The upper of two air pistons in a normally closed valve takes the closing spring's force and passes it to a rod below. Heights are from its underside when shut.

- Cylinder: 23.5 mm bore, floor at -0.6 mm, straight to 4.0 mm.
- Rod: a shim ring 8 mm across lies against the underside. A 3.8 mm tip through it reaches 1.1 mm and needs centring.
- Spring: 10.5 mm inside, 15.5 mm outside, 228 to 249 N. It needs 15.6 mm below the cap's roof at 19.2 mm.
- Cap boss: 10 mm outside, end face at 9.4 mm, 6.0 mm bore up to 15.5 mm with a 7 mm funnel mouth. It supplies pilot air and is the upward stop.
- Lift: 0.4 mm.
- Air at 4.1 to 5.5 bar must get under the piston and into the hollow rod, but not into the spring room.
- 3,000 a year, -10 to 80 °C.

The spring's length puts its seat at 3.6 mm, and that is the disc's thickness: a 2 mm O-ring groove between two 0.8 mm lands. The disc is 23.4 mm across. Its groove root of 20.86 mm squeezes a 1.5 mm ring by 12%.

Above it a 10 mm hub centres the spring and ends at 9.0 mm, so it meets the cap's boss after 0.4 mm. At 5.5 bar about 170 N is left over at that stop, only some 5 MPa on the ring where they touch.

A 5.9 mm feed boss continues into the cap's bore, with an O-ring on a 3.5 mm root to keep air out of the spring room. A 1.6 mm hole runs through the piston.

The shim would close the way out at the bottom, so a slot 12 mm long is milled across the underside, past the shim's 8 mm. A 4 mm recess centres the rod's tip.

The rest is turned from 6061-T6.

The part in CadQuery (millimetres):

```python
"""Upper piston."""

import cadquery as cq

EDGE = 0.2
PLAY = 0.1
PISTON_GLAND = 1.32
GLAND = 1.25
GROOVE_W = 2
LAND = 0.8
DISC_T = GROOVE_W + 2 * LAND
ROD_BORE = 6
UPPER_BORE = 23.5
AIR_D = 1.6
SLOT_W = 2
SLOT_L = 12
SHIM_ID = 4
RECESS_D = SHIM_ID
RECESS_L = 1.6
HUB_D, HUB_L, FEED_L = 10, 5.4, 5.4
FEED_D = ROD_BORE - PLAY
UPPER_D = UPPER_BORE - PLAY
UPPER_H = DISC_T + HUB_L + FEED_L
FEED_SEAL_Z = UPPER_H - 2.2
UPPER_ROOT = UPPER_BORE - 2 * PISTON_GLAND
STEM_ROOT = ROD_BORE - 2 * GLAND


def band(d, low, high, first=EDGE, last=EDGE):
    """One diameter with a chamfer at each end, as (diameter, z); negative chamfers open a bore."""
    return [(d - 2 * first, low)] * bool(first) + [(d, low + abs(first)), (d, high - abs(last))] + [(d - 2 * last, high)] * bool(last)


UPPER_DISC = band(UPPER_D, 0, DISC_T)
HUB = band(HUB_D, DISC_T, DISC_T + HUB_L, 0) + band(FEED_D, DISC_T + HUB_L, UPPER_H, 0)


def turned(outside, inside=None):
    """Revolves the half section between two outlines; without an inner one it is solid."""
    inside = inside or [(0, outside[0][1]), (0, outside[-1][1])]
    points = [(d / 2, z) for d, z in outside + inside[::-1]]
    return cq.Workplane("XZ").polyline(points).close().revolve(360, (0, 0), (0, 1))


def groove(outer, inner, z, width=GROOVE_W):
    """The ring that cuts a square groove, centred on z."""
    return turned(*[[(d, z - width / 2), (d, z + width / 2)] for d in (outer, inner)])


piston = (
    turned(UPPER_DISC + HUB)
    .cut(groove(UPPER_BORE, UPPER_ROOT, DISC_T / 2))
    .cut(groove(ROD_BORE, STEM_ROOT, FEED_SEAL_Z))
    .cut(turned(band(RECESS_D, 0, RECESS_L, -EDGE, 0)))
    # The bore feeds the rod, and the slot lets air past the shim under the piston
    .cut(cq.Workplane("XY").circle(AIR_D / 2).extrude(UPPER_H))
    .cut(cq.Workplane("XY").slot2D(SLOT_L, SLOT_W).extrude(RECESS_L))
)

result = piston
```
